- Front door of a wafer dryer's bowl, with window and inflatable seal. 120 a year.
- Datum: bowl axis; x right, y up, z forward from the door's front plane. Millimetres.
- Cabinet opening: x ±165, y −206 to 176, left corners bevelled 94 above, 113 below; keep 5 clear.
- Bowl lip: 306 outside, z −21. Rubber stop: x −148, y −72, z −20.
- Steel 6 pins at x 153, z −7, tips at y 102.5 and −132.5. The lower one is hollow, 5.9 inside the door, with an O-ring there. Their blocks fill x over 128.5, above y 122.5 and below −152.5. Lower washer: 1.6.
- Seal's nitrogen: from the lower pin to the window at x 70, y −99, where an O-ring lies in the window's face.
- Window: polycarbonate, 279 spigot, front at z −13, six M4 threads on a 252 circle; 178 clear view.
- Handle: 135 long, x −157, M4 screws at y ±40, z −7.
- Pressure: 850 N outward; lock takes 420 N on the handle, y 65.
- Swing 128°; 20 to 70 °C, wet.

Hinges, gas supply and window all meet in this plate. It is 20 mm polypropylene, which doesn't rust, routed and drilled.

- **Heel:** the square rear edge would swing 14.8 mm from the pin, but the bowl's lip is 14 mm away. An 8 mm radius brings it down to 13.0.
- **End play:** between the hinges the door outgrows steel by 269 × 50 K × 0.124/1,000 = 1.7 mm. It has 2.5 mm, and the upper bore's floor stops it from lifting off.
- **Gas way:** 3 mm holes run up from the lower pin, across from the right edge and back to the window. A ball plugs the edge.
- **Window:** a 279.6 mm pocket, 7 mm deep, centres the spigot. The door's back then closes the seal's groove. At 70 °C the door outgrows the polycarbonate by 126 × 50 K × 0.07/1,000 = 0.44 mm at each screw. The usual 4.5 mm holes would leave an M4 screw 0.25 and bind it, so the six holes are 5.5 mm and leave 0.75. Their 9 mm counterbores leave the 8 mm washers 0.5.
- **Handle:** the lock pulls above both screws, so the upper one takes 420 × 105/80 = 550 N. Over 4 × 10 mm of thread that is 14 MPa, to be tested.

CAD program (FreeCAD, mm):

```python
"""Door."""

import FreeCAD as App
import Part
from FreeCAD import Vector
from math import cos, radians, sin, tan

PITCH = {3: 0.5, 4: 0.7, 5: 0.8, 6: 1, 8: 1.25, 9.73: 0.907, 12: 1.5, 13.16: 1.337, 16: 1.5}
ROUTER_R = 5.5
SEAM_EDGE = 1.5
DOOR_HALF = 160
DOOR_TOP = 171
DOOR_LOW = -201
DOOR_T = 20
DOOR_CUT_TOP = 91
DOOR_CUT_LOW = 110.5
DOOR_R = 11
DOOR_HEEL_R = 8
HINGE_U = 153
HINGE_W = -7
HINGE_HIGH = 48.5
WASHER_T, HINGE_GAP, PIN_D, PIN_L, PIN_SEAT, PIN_MOUTH, PIN_FIT = 1.6, 4, 6, 40, 20, 7, 0.1
DOOR_PLAY = 2.5  # end play: at 70 C the door outgrows the steel between its hinges by 1.7
NOTCH_U, NOTCH_TOP, NOTCH_LOW = 126, DOOR_TOP - HINGE_HIGH - HINGE_GAP, DOOR_LOW + HINGE_HIGH + WASHER_T
VIEW_D, VIEW_BEVEL, WINDOW_SCREW_R, WINDOW_BORE, WINDOW_SINK = 178, 9.5, 126, 9, 4
WINDOW_HOLE = 5.5  # for M4: wide holes let the hot door outgrow the window by 0.44
WINDOW_SEAT = 279.6
WINDOW_Z = -13
WINDOW_WASHER_T = 0.5
SEAL_PORT = (70, -99)  # beside a window screw, where the swollen seal cannot lift the door off the port's O-ring
GAS_WAY = 3
BALL_PLUG, BALL_SEAT = 4, 3.8  # the ball is sunk, and the polypropylene closes behind it
HANDLE_U = -157
HANDLE_L = 135
HANDLE_SCREW_V = 40
DOWN, RIGHT, LEFT, AFT, FORE = Vector(0, 0, -1), Vector(1, 0, 0), Vector(-1, 0, 0), Vector(0, 1, 0), Vector(0, -1, 0)


def ring_of(radius, count):
    turns = [radians(360 * k / count) for k in range(count)]
    return [(radius * cos(a), radius * sin(a), 0) for a in turns]


def rounded_plate(corners, radius):
    """A plate as thick as the door, below z = 0, with rounded corners."""
    points = [Vector(x, y, 0) for x, y in corners]
    plate = Part.Face(Part.makePolygon(points + points[:1])).extrude(Vector(0, 0, -DOOR_T))
    return plate.makeFillet(radius, [e for e in plate.Edges if e.BoundBox.ZLength > DOOR_T / 2])


def rounded_rectangle(x0, y0, x1, y1):
    return rounded_plate([(x0, y0), (x1, y0), (x1, y1), (x0, y1)], ROUTER_R)


def drill(piece, points, way, d, depth):
    for p in points:
        piece = piece.cut(Part.makeCylinder(d / 2, depth, Vector(*p), way))
    return piece


def drill_point(piece, points, way, d):
    for p in points:
        piece = piece.cut(Part.makeCone(d / 2, 0, d / 2 / tan(radians(59)), Vector(*p), way))
    return piece


def tap(piece, points, way, d, depth):
    """Blind tapped holes; the core hole runs two pitches further."""
    piece = drill(piece, points, way, d, depth)
    return drill(piece, points, way, core_hole(d, PITCH[d]), depth + 2 * PITCH[d])


def core_hole(d, pitch):
    return round(d - pitch + 0.01, 1)


def countersink(piece, points, way, d):
    for p in points:
        piece = piece.cut(Part.makeCone(d / 2, d / 4, d / 4, Vector(*p), way))
    return piece


def door_shape():
    """The door's six-sided plate, before the hinge blocks' corners are cut out."""
    corners = [(DOOR_HALF, DOOR_LOW), (DOOR_HALF, DOOR_TOP), (DOOR_CUT_TOP - DOOR_HALF, DOOR_TOP), (-DOOR_HALF, DOOR_TOP - DOOR_CUT_TOP),
               (-DOOR_HALF, DOOR_LOW + DOOR_CUT_LOW), (DOOR_CUT_LOW - DOOR_HALF, DOOR_LOW)]
    return rounded_plate(corners, DOOR_R)


piece = door_shape()
piece = piece.cut(rounded_rectangle(NOTCH_U, NOTCH_TOP, NOTCH_U + DOOR_HALF, NOTCH_TOP + DOOR_HALF))
piece = piece.cut(rounded_rectangle(NOTCH_U, NOTCH_LOW - DOOR_HALF, NOTCH_U + DOOR_HALF, NOTCH_LOW))
seat_half = HANDLE_L / 2 + ROUTER_R
piece = piece.cut(rounded_rectangle(HANDLE_U - DOOR_HALF, -seat_half, HANDLE_U, seat_half))  # the handle's seat

heel = [e for e in piece.Edges if e.CenterOfMass.x > DOOR_HALF - 0.01 and e.CenterOfMass.z < -DOOR_T + 0.01]
piece = piece.makeFillet(DOOR_HEEL_R, heel)  # clears the bowl's lip as it swings
piece = piece.makeChamfer(SEAM_EDGE, [e for e in piece.Edges if e.CenterOfMass.z > -0.01])

# view opening, its bevel and the window's seat
piece = piece.cut(Part.makeCylinder(VIEW_D / 2, DOOR_T, Vector(0, 0, -DOOR_T)))
piece = piece.cut(Part.makeCone(VIEW_D / 2, VIEW_D / 2 + VIEW_BEVEL, VIEW_BEVEL, Vector(0, 0, -VIEW_BEVEL)))
piece = piece.cut(Part.makeCylinder(WINDOW_SEAT / 2, DOOR_T + WINDOW_Z, Vector(0, 0, -DOOR_T)))

piece = drill(piece, ring_of(WINDOW_SCREW_R, 6), DOWN, WINDOW_HOLE, DOOR_T)
piece = drill(piece, ring_of(WINDOW_SCREW_R, 6), DOWN, WINDOW_BORE, WINDOW_SINK + WINDOW_WASHER_T)
piece = tap(piece, [(HANDLE_U, side * HANDLE_SCREW_V, HINGE_W) for side in (-1, 1)], RIGHT, 4, 12)
# pin bores, and the seal's gas way from the lower pin to the window
piece = drill(piece, [(HINGE_U, NOTCH_TOP, HINGE_W)], FORE, PIN_D + PIN_FIT, PIN_L - PIN_SEAT - HINGE_GAP + DOOR_PLAY)  # its floor keeps the door from lifting off
piece = drill(piece, [(HINGE_U, NOTCH_LOW, HINGE_W)], AFT, PIN_D, PIN_L - PIN_SEAT)
piece = countersink(piece, [(HINGE_U, NOTCH_LOW, HINGE_W)], AFT, PIN_MOUTH)
piece = drill_point(piece, [(HINGE_U, NOTCH_LOW + PIN_L - PIN_SEAT, HINGE_W)], AFT, PIN_D - 0.2)
piece = drill(piece, [(HINGE_U, NOTCH_LOW, HINGE_W)], AFT, GAS_WAY, SEAL_PORT[1] - NOTCH_LOW + 3)
piece = drill(piece, [(DOOR_HALF, SEAL_PORT[1], HINGE_W)], LEFT, GAS_WAY, DOOR_HALF - SEAL_PORT[0] + 3)
piece = drill(piece, [(DOOR_HALF, SEAL_PORT[1], HINGE_W)], LEFT, BALL_SEAT, BALL_PLUG + 0.5)
piece = drill(piece, [(*SEAL_PORT, HINGE_W)], DOWN, GAS_WAY, DOOR_T)

result = piece.removeSplitter()
Part.show(result)
```
